At the bottom of a 50 L drone tank, a spigot carries two pumps and their tee, 0.7 kg in all. Your part holds that spigot on the tank's neck. The crew undoes it by hand to clean the strainer, and the pumps must not turn with it.

Measure from the neck's end face, away from the tank. The neck is 20 mm long with a moulded buttress thread, 70 mm across and 5 mm in pitch; its diameter varies by up to 1 mm. On the face lies a gasket, 2 mm thick when squeezed. On that lies the spigot's flange, 63 mm across and 4 mm thick, from which a 36 mm pipe goes on outward. The pumps leave room up to 12 mm from the face. Water pressure is 0.1 bar, with farm chemicals and sun. We need 3,000 a year.

If the pumps may not turn, the cap has to turn round them, so it is a union nut. A 37 mm hole lets the 36 mm pipe through, and a 3 mm end wall bears on the flange and presses it onto the gasket. Besides the gasket's squeeze the force is small: 0.1 bar on the 63 mm flange is 31 N, plus 7 N of pumps.

Polypropylene resists the chemicals, and it slides on the flange while the cap is tightened. Plain polypropylene turns brittle in the sun, so the grade must be a UV-stabilised one, coloured with carbon black. It is injection moulded with its thread and wound off the core. The thread is 71 mm across, 1 mm over the neck's, so that it also runs on a neck that came out large.

The skirt reaches 18 mm up the neck and the end wall stops at 9 mm, inside the room given. Eight round ribs outside give a wet hand its grip.

The part in CadQuery (millimetres):

```python
"""Drain cap. A union nut: it turns on the spigot's flange, so tee and pumps keep their heading.."""

import cadquery as cq

CAP_WALL = 3
GASKET_T = 2
DRAIN_D = 70
DRAIN_H = 20
CAP_DRAFT = 0.25
SPIGOT_D = 36
SPIGOT_T = 4
CAP_PLAY = 1  # on the threads' diameter, for the uneven shrinkage of the tank's necks


def turned(profile):
    """Revolves (radius, height) corners about the z axis."""
    return cq.Workplane("XZ").polyline(profile).close().revolve(360, (0, 0), (0, 1))


def drain_cap_form():
    r, top, rim = (DRAIN_D + CAP_PLAY) / 2, GASKET_T + SPIGOT_T + CAP_WALL, 2 - DRAIN_H
    body = turned([(0, rim), (r + 3.5, rim), (r + 3, top), (0, top)]).faces(">Z").edges().fillet(2)
    grip = cq.Solid.makeCone(4.4 / 2, 3.2 / 2, top - 3 - rim)
    grips = (
        cq.Workplane("XY", origin=(0, 0, rim))
        .polarArray(r + 3.4, 0, 360, 8, rotate=False)
        .eachpoint(grip, useLocalCoordinates=True)
    )
    return body.union(grips)


lip = GASKET_T + SPIGOT_T
bore_r = (DRAIN_D + CAP_PLAY) / 2
bore = turned([(0, -DRAIN_H), (bore_r + CAP_DRAFT, -DRAIN_H), (bore_r, lip), (0, lip)])

result = (
    drain_cap_form()
    .cut(bore)
    .cut(cq.Workplane("XY", origin=(0, 0, lip)).circle((SPIGOT_D + 1) / 2).extrude(CAP_WALL))
)
```
